Closes the outer side of a gearbox that is also the swinging arm of a floor robot's right wheel. Datum: pivot axis at the motor's face; aft, up and outward, in mm.
- Case: rim at 10.5 outward, from 16 forward to 71.5 aft, ±17.5 high, wall 2, rebate 1.7 deep. Bosses with 1.8 holes at 5 aft, ±14.5 and 45 aft, ±16.
- Gear pins: 2 thick, at 18 and 36 aft, ending at 18.5 outward. Their gears end at 12 and 16.5.
- Axle: 54 aft, 6 thick, in a 10 x 6 bush centred at 20 outward; the other bush is at 4. The tyre's 13 N acts at 29. The wheel's boss starts at 24.5.
- Pivot saddle: bore 8.3, from 20.4 to 24.1 outward.
- Spring: 0.8 wire, pulls 10.5 N aft at 31 up, 12.5 outward.
- Switch lever: ends 7 outward; to be pressed at 25 up when the arm has dropped 24 degrees.
- Dust, hair, grease. 100,000 a year.

Shafts, pivot and spring all load this lid, and their centres must hold, so it is moulded in PA6 with 30% glass. ABS would creep more under the steady pull of the spring.

A tongue 1.5 deep enters the case's rebate, which lines up the bores and keeps dust out of the grease. Four screws pass through into the case.

The bush carries 13 x 25/16 = 20 N. It is pressed into a bore 6 deep, in a 14 mm boss that stops 0.3 short of the wheel. Blind seats hold the pins, on bosses that end 0.15 above their gears.

The pivot is a hollow trunnion 8 across, cored to 4 to avoid a sink mark.

The spring hooks round a 3 mm neck on a lever 6 wide and 4 thick. Where the lever starts to widen toward its root, 8.5 below the spring, it sees 10.5 x 8.5 / 24 = 4 MPa. A 4 mm finger on the same lever presses the switch.

The part in build123d (millimetres):

```python
"""Right gear lid: the left one, mirrored. x runs aft and z outward from the brief's datum; up is -y in the result, +y in make_gear_lid_left."""

import math
from build123d import *

THIN = 2
DRAFT = 0.6
ROUND_DRAFT = 1
FILLET = 1.2
THIN_FILLET = 1
CLEAR_S = 2.4
PIN_SEAT = 2.05
PINION_TEETH = 12
DRIVE_MODULE, DRIVE_TEETH = 0.6, 48
DRIVE_STEP = DRIVE_MODULE * (PINION_TEETH + DRIVE_TEETH) / 2
ARM_L = 3 * DRIVE_STEP
CASE_SPLIT, CASE_W, CASE_R, CASE_NOSE_R = 10.5, 19, 17.5, 16
TRUNNION_D = 8
CASE_SCREWS, CASE_SCREW_Z = [(5, 14.5), (45, 16)], 13.5
DRIVE_LAYERS = (2.5, 7, 11.5)  # where the three wheels start
FLAT_Z = 24.5
AXLE_D = 6
LEVER_W, LEVER_T, HOOK_UP, NECK_W, FINGER_UP, FINGER_D = 6, 4, 31, 3, 27, 4


def tan(degrees):
    return math.tan(math.radians(degrees))


def pair(*points):
    """Each point on both sides of the x axis, here below and above it."""
    return [(x, side * y) for side in (-1, 1) for x, y in points]


def disc(d, at=(0, 0)):
    return Face(Wire.make_circle(d / 2, Plane((*at, 0))))


def figure(*corners):
    """A closed outline through corners (u, v), or (u, v, r) where one is rounded."""
    with BuildSketch() as outline:
        add(Face(Wire.make_polygon([c[:2] for c in corners])))
        for u, v, r in (c for c in corners if len(c) == 3):
            fillet(outline.vertices().sort_by_distance((u, v, 0))[0], r)
    return outline.sketch.face()


def union(*outlines, less=()):
    with BuildSketch() as outline:
        add(list(outlines))
        if less:
            add(list(less), mode=Mode.SUBTRACT)
    return outline.sketch.face()


def level(edges, z):
    """Those that lie at that height."""
    return edges.filter_by(lambda edge: all(abs((edge @ t).Z - z) < 0.01 for t in (0, 0.5, 1)))


def prism(outline, z0, z1, draft=DRAFT, r=0):
    """The outline at z0, carried to z1 and narrowing on the way; r rounds its far edge."""
    solid = Solid.extrude(outline, (0, 0, z1 - z0))
    if draft:
        sides = [f for f in solid.faces() if abs(f.normal_at().Z) < 0.5]
        solid = solid.draft(sides, Plane((0, 0, 0), z_dir=(0, 0, z1 - z0)), draft)
    if r:
        solid = solid.fillet(r, level(solid.edges(), z1 - z0))
    return Pos(Z=z0) * solid


def turned(*corners):
    """A profile (r, z) revolved about z."""
    return Solid.revolve(Rot(Z=90) * Rot(X=90) * figure(*corners), 360, Axis.Z)


def pad(outlines, z0, z1, draft=DRAFT, mode=Mode.ADD, on=Plane.XY, r=0):
    add([on.location * prism(o, z0, z1, draft, r) for o in (outlines if isinstance(outlines, list) else [outlines])], mode=mode)


def pocket(outlines, z0, z1, draft=DRAFT, on=Plane.XY, r=0):
    pad(outlines, z0, z1, draft, Mode.SUBTRACT, on, r)


def bosses(points, d, z0, z1, draft=ROUND_DRAFT, mode=Mode.ADD):
    """Round bosses, d across at z0."""
    cone = turned((0, z0), (d / 2, z0), (d / 2 - abs(z1 - z0) * tan(draft), z1), (0, z1))
    add([Pos(*p) * cone for p in points], mode=mode)


def wells(points, d, z0, z1, draft=ROUND_DRAFT):
    bosses(points, d, z0, z1, draft, Mode.SUBTRACT)


def bores(points, d, z0, z1, lead=0.3, draft=0):
    """Holes with a lead-in at their mouth, z0."""
    step = math.copysign(lead, z1 - z0)
    tool = turned((0, z0), (d / 2 + lead, z0), (d / 2, z0 + step), (d / 2 - abs(z1 - z0) * tan(draft), z1), (0, z1))
    add([Pos(*p) * tool for p in points], mode=Mode.SUBTRACT)


ORIGIN = [(0, 0)]
DRIVE_PINS = [(DRIVE_STEP, 0), (2 * DRIVE_STEP, 0)]


def case_outline(inset=0):
    return figure(
        (-CASE_NOSE_R + inset, -CASE_R + inset, CASE_NOSE_R - inset), (ARM_L + CASE_R - inset, -CASE_R + inset, CASE_R - inset - 0.5),
        (ARM_L + CASE_R - inset, CASE_R - inset, CASE_R - inset - 0.5), (-CASE_NOSE_R + inset, CASE_R - inset, CASE_NOSE_R - inset))


def case_bosses(grow=0):
    return [disc(6.4 + 2 * grow, p) for p in pair(*CASE_SCREWS)]


def case_room():
    """The gears' room, rounded where the screw bosses meet the wall."""
    with BuildSketch() as room:
        add(union(case_outline(THIN), less=case_bosses()))
        fillet(room.vertices().filter_by(lambda v: min(math.dist((v.X, abs(v.Y)), p) for p in CASE_SCREWS) < 3.3 and abs(v.Y) > CASE_R - THIN - 0.01), FILLET)
    return room.sketch.face()


def make_gear_lid_left():
    inside, axle = CASE_W - THIN, [(ARM_L, 0)]
    with BuildPart() as lid:
        pad(union(case_outline(), *case_bosses()), CASE_SPLIT, CASE_W)
        pad(union(case_outline(1.05), less=case_bosses(0.25)), CASE_SPLIT, CASE_SPLIT - 1.5, 0)
        pocket(case_room(), CASE_SPLIT - 1.5, inside, r=THIN_FILLET)
        half, neck = LEVER_W / 2, NECK_W / 2
        lever = figure((-half - 3, CASE_R - 1.5), (half, CASE_R - 1.5), (half, HOOK_UP - 3), (neck, HOOK_UP - 1.5), (neck, HOOK_UP + 3.5, 1), (-half - 0.5, HOOK_UP + 3.5, 0.5), (-half - 0.5, HOOK_UP + 2),
                       (-neck, HOOK_UP + 1), (-neck, HOOK_UP - 1.5), (-half, HOOK_UP - 3), (-half, CASE_R + 5))
        pad(lever, CASE_SPLIT, CASE_SPLIT + LEVER_T)  # the spring hooks round its neck
        bosses([(0, FINGER_UP)], FINGER_D, CASE_SPLIT, 3)  # presses the lift switch
        bosses(ORIGIN, 13, CASE_W, CASE_W + 1)
        bosses(ORIGIN, TRUNNION_D, CASE_W + 1, CASE_W + 6)
        wells(ORIGIN, 4, inside, CASE_W + 4)
        bosses(DRIVE_PINS, 6, CASE_W, CASE_W + 0.6)
        for pin, layer in zip(DRIVE_PINS, DRIVE_LAYERS):
            bosses([pin], 5.4, inside, layer + 9.65)
            bores([pin], PIN_SEAT, layer + 9.65, CASE_W - 0.3, 0.2)
        bosses(axle, 14, CASE_W, FLAT_Z - 0.3)
        fillet(lid.edges(Select.LAST).sort_by(Axis.Z)[0], THIN_FILLET)
        bores(axle, 9.92, inside, inside + 6)
        wells(axle, AXLE_D + 0.6, inside + 6, FLAT_Z, 0)
        wells(pair(*CASE_SCREWS), 4.6, CASE_W, CASE_SCREW_Z)
        wells(pair(*CASE_SCREWS), CLEAR_S, CASE_SPLIT, CASE_SCREW_Z, 0)
    return lid.part


with BuildPart() as lid:
    add(make_gear_lid_left())
    mirror(about=Plane.XZ, mode=Mode.REPLACE)

result = lid.part
```
